- Holds one gearmotor of a small robot on its steel base, and leads its heat away.
- Datum: the motor's axis, which lies level and across the robot.
- Motor can: 15.5 diameter, 24 long, with two flats 12 apart that face forward and rearward, and a radius of 2 where they meet the round sides. A gearbox of 16 diameter follows at its outer end and should butt against the clamp.
- Base: top 13.5 below the axis, ending 6 behind it. M2.5 screws come up through it 4.8 ahead of the axis and 2 behind.
- A support of the deck rests on top, 10.5 above the axis.
- The battery's bay begins 8.9 ahead of the axis.
- Length along the can: 11 at most, since fingers must pass beside it.
- Torque: 0.29 N m at stall, both ways.
- The motor must come out sideways from the finished robot, released from below.
- 400 a year.

Heat and a firm grip both point to metal, and aluminium conducts well and mills quickly. Outline, seat and slit are cut from bar in one set-up, because they share one profile; the screw holes follow in a jig.

The clamp is a collar 9 long. Its seat follows the can, flats included, with 0.05 of play a side, so the flats take the torque and the screw only has to squeeze the round sides. A slit 3 wide opens the collar to the rear, where an M2.5 screw draws the ears together.

That screw sits 9 behind the axis, past the end of the base. The ears overhang the heel, so a key reaches the head from below and the motor slides out.

The heel stands on the base over 13.5. At stall the screw farther from the tipping edge holds about 290 / 9.8 = 30 N, which is light for M2.5.

The model, in build123d:

```python
"""Motor clamp. A slit collar, which also leads the motor's heat into the base. It squeezes the can's round sides; the flats take the torque, and the gearbox butts against its end."""

from build123d import *

UP = (Align.CENTER, Align.CENTER, Align.MIN)
DOWN = (Align.CENTER, Align.CENTER, Align.MAX)
FLOOR_GAP = 1
BASE_T = 2
BASE_Z = FLOOR_GAP + BASE_T
M25 = 2.5
M25_CLEAR = 2.9
TYRE_D = 33
AXLE_Z = TYRE_D / 2
CAN_D = 15.5
CAN_FLATS = 12
CAN_CORNER, CAN_PLAY = 2, 0.05  # its play a side, in the open clamp
CLAMP_L, CLAMP_FRONT, CLAMP_BACK, CLAMP_TOP = 9, -8.5, 12, 10.5  # from the motor's axis
CLAMP_HEEL, CLAMP_EAR, CLAMP_SLIT, CLAMP_CORNERS = 5, -9, 3, (4, 1)  # the ears overhang the heel, so that a key reaches their screw from below
PINCH_Y = 9
CLAMP_FEET = (-4.8, 2)


def can_section(play=0):
    with BuildSketch() as section:
        Circle(CAN_D / 2 + play)
        Rectangle(CAN_FLATS + 2 * play, 2 * CAN_D, mode=Mode.INTERSECT)
        fillet(section.vertices(), CAN_CORNER + play)
    return section.sketch


def clamp_section():
    """The clamp before it is bored, slit and undercut; the motor's axis runs through the origin."""
    foot = BASE_Z - AXLE_Z
    with BuildSketch() as section:
        Polygon((CLAMP_FRONT, foot), (CLAMP_BACK, foot), (CLAMP_BACK, CLAMP_TOP), (CLAMP_FRONT, CLAMP_TOP), align=None)
        for y, radius in zip((CLAMP_FRONT, CLAMP_BACK), CLAMP_CORNERS):
            fillet(section.vertices().sort_by_distance((y, CLAMP_TOP, 0))[0], radius)
    return section.sketch


with BuildPart() as clamp:
    with BuildSketch(Plane.YZ):
        add(clamp_section())
        add(can_section(CAN_PLAY), mode=Mode.SUBTRACT)
        Rectangle(CLAMP_BACK, CLAMP_SLIT, align=(Align.MIN, Align.CENTER), mode=Mode.SUBTRACT)
        with Locations((CLAMP_HEEL, CLAMP_EAR)):
            RectangleRounded(CLAMP_BACK, CLAMP_BACK, CLAMP_SLIT / 2, align=(Align.MIN, Align.MAX), mode=Mode.SUBTRACT)
    extrude(amount=CLAMP_L / 2, both=True)
    with Locations((0, PINCH_Y, 0)):
        Cylinder(M25_CLEAR / 2, CLAMP_TOP, align=DOWN, mode=Mode.SUBTRACT)
        Cylinder(M25 / 2, CLAMP_TOP, align=UP, mode=Mode.SUBTRACT)  # tapped M2.5
    with Locations(*[(0, y, 0) for y in CLAMP_FEET]):  # tapped M2.5
        Cylinder(M25 / 2, AXLE_Z, align=DOWN, mode=Mode.SUBTRACT)

result = clamp.part
```
